Two of these turn the pinion of a swivel module, and 3,000 are needed a year. Datum: the piston's middle on its cylinder axis, z toward the damper end.

The cylinder is 25 mm, at 6 bar, and 128 mm long between covers. The stop stands 1.07 mm inside it at the damper end; it is a flat ring 22 mm across, and can move out 0.77 mm. The stroke is 39.3 mm. The pinion has 20 teeth of module 1.25 at 20 degrees, its axis 20.5 mm from the cylinder's. Its opening in the cylinder wall reaches 12.6 mm either side of the module's middle, and no seal may run over it.

The piston carries a damper, 12 x 60 mm, which pushes back with up to 1.54 kN, its rod pointing at the stop. It also carries two seals 2.8 mm wide for a 19.6 mm groove, two guide rings, and two magnets in 8 mm holders at z = 13.9 and 25.1, turned 29.4 degrees either way from the side opposite the pinion.

Teeth, damper and seals share a diameter of 24.8 mm, so wall thickness decides the layout. The rack's roots lie 6.4 mm from the axis. The 12.1 mm damper hole is set 1 mm away from them, which leaves 1.4 mm under the teeth. The damper rests on the floor of its hole, so braking force goes into solid steel and not into the M16x1 thread that holds it in.

The length is 86.6 mm, which keeps the far end 0.3 mm off its cover with the other piston's stop right out. The seal grooves begin 6.7 mm from the ends, and their inner edges stay just outside the pinion's opening. Guide grooves lie beyond them. A 16 mm hole lightens the other end.

42CrMo4 is turned from both ends, then the rack is cut: 15 gaps in a 63 mm flat. The teeth are induction-hardened and the piston is ground.

CAD program (FreeCAD, mm):

```python
"""Rack piston. Along z, origin in its middle, teeth toward +x."""

import math
import FreeCAD as App
import Part
from FreeCAD import Vector

FINE = 1.0  # pitch of the thread that holds the damper in
LEAD = 0.5  # lead-in for seals and rings
SLOT_Y = 36.5
SLOT_Z = 9
BORE_Y = 20.5
MODULE, TEETH, PRESSURE_ANGLE, BACKLASH = 1.25, 20, 20, 0.04
PITCH_R = MODULE * TEETH / 2
SWING = 180  # each end can be set 3 degrees either way, 0.65 mm at its stop sleeve
MM_PER_DEGREE = math.radians(PITCH_R)
STROKE = SWING * MM_PER_DEGREE
PISTON_D, PISTON_L = 24.8, 86.6  # 0.3 clear of the port cover with a stop sleeve right out
RACK_PITCH_LINE = BORE_Y - PITCH_R
RACK_GAPS, RACK_FLAT_L, RACK_FLAT_ROUND = 15, 63, 0.75
BAND_FROM, BAND_GROOVE = 1.5, (22, 4)  # from the end; across, wide
SEAL_FROM, SEAL_GROOVE = 6.7, (19.6, 3.5)
RETAINER_M = 16
RETAINER_L = 5
RETAINER_SUNK = 2.5
RETAINER_THREAD, RETAINER_DEPTH = 9.3, 11.5
DAMPER_HOLE_D, DAMPER_OFFSET = 12.1, 1  # set off from the rack, which leaves 1.4 under its roots
HOLLOW = (16, 11.5)  # lightens the other end
MAGNET_FLOOR = 8.7
MAGNET_ANGLE = math.degrees(math.atan2(SLOT_Z, SLOT_Y - BORE_Y))
HOLDER_D = 8
DAMPER_L = 60
SWITCH_X = {1: 37, -1: -8}  # nose of the switch in the upper and the lower slot
SENSE_AT, MAGNET_SHORT = 5, 8.5  # the sensing point, behind the nose
MAGNET_Z = {slot: round(x + SENSE_AT - slot * (MAGNET_SHORT + STROKE / 2), 1) for slot, x in SWITCH_X.items()}


def section(*points):
    """Half section about z, from (radius, z) corners."""
    return Part.Face(Part.makePolygon([Vector(x, 0, z) for x, z in points + points[:1]]))


def magnet_pocket(side):
    """Floor of a magnet's pocket in a piston; its z points at the switch slot."""
    turn = App.Placement(Vector(0, 0, 0), App.Rotation(Vector(0, 0, 1), -side * MAGNET_ANGLE))
    floor = App.Placement(Vector(-MAGNET_FLOOR, 0, MAGNET_Z[side]), App.Rotation(Vector(0, 0, 1), Vector(-1, 0, 0)))
    return turn * floor


SIDES = (-1, 1)

end, r = PISTON_L / 2, PISTON_D / 2
half = []
for start, (d, wide) in ((SEAL_FROM, SEAL_GROOVE), (BAND_FROM, BAND_GROOVE)):
    half += [(r, end - start - wide), (d / 2, end - start - wide), (d / 2, end - start), (r, end - start)]
half += [(r, end - LEAD), (r - LEAD, end), (0, end)]
pitch, slant = math.pi * MODULE, math.tan(math.radians(PRESSURE_ANGLE))
gap = pitch / 4 + BACKLASH / 2

piston = section(*half, *[(x, -z) for x, z in reversed(half)]).revolve(Vector(0, 0, 0), Vector(0, 0, 1), 360)

top, down = Vector(0, 0, end), Vector(0, 0, -1)
piston = piston.cut(Part.makeCylinder(RETAINER_M / 2, RETAINER_THREAD, top, down))
piston = piston.cut(Part.makeCylinder((RETAINER_M - FINE) / 2, RETAINER_DEPTH, top, down))
damper_depth = RETAINER_SUNK + RETAINER_L + DAMPER_L
piston = piston.cut(Part.makeCylinder(DAMPER_HOLE_D / 2, damper_depth, Vector(-DAMPER_OFFSET, 0, end), down))
piston = piston.cut(Part.makeCylinder(HOLLOW[0] / 2, HOLLOW[1], Vector(0, 0, -end)))

flat = Part.makeBox(r, 2 * r, RACK_FLAT_L, Vector(RACK_PITCH_LINE + MODULE, -r, -RACK_FLAT_L / 2))
inner = [e for e in flat.Edges if e.CenterOfMass.x < r and abs(e.CenterOfMass.y) < 0.01]
piston = piston.cut(flat.makeFillet(RACK_FLAT_ROUND, inner))

root, tip = -1.25 * MODULE, 1.25 * MODULE
corners = [(root, -gap - root * slant), (tip, -gap - tip * slant), (tip, gap + tip * slant), (root, gap + root * slant)]
for i in range(RACK_GAPS):
    z = (i - (RACK_GAPS - 1) / 2) * pitch
    outline = [Vector(RACK_PITCH_LINE + a, -r, z + b) for a, b in corners + corners[:1]]
    piston = piston.cut(Part.Face(Part.makePolygon(outline)).extrude(Vector(0, 2 * r, 0)))

for s in SIDES:
    piston = piston.cut(Part.makeCylinder(HOLDER_D / 2, r).transformed(magnet_pocket(s).toMatrix()))

result = piston.removeSplitter()
Part.show(result)
```
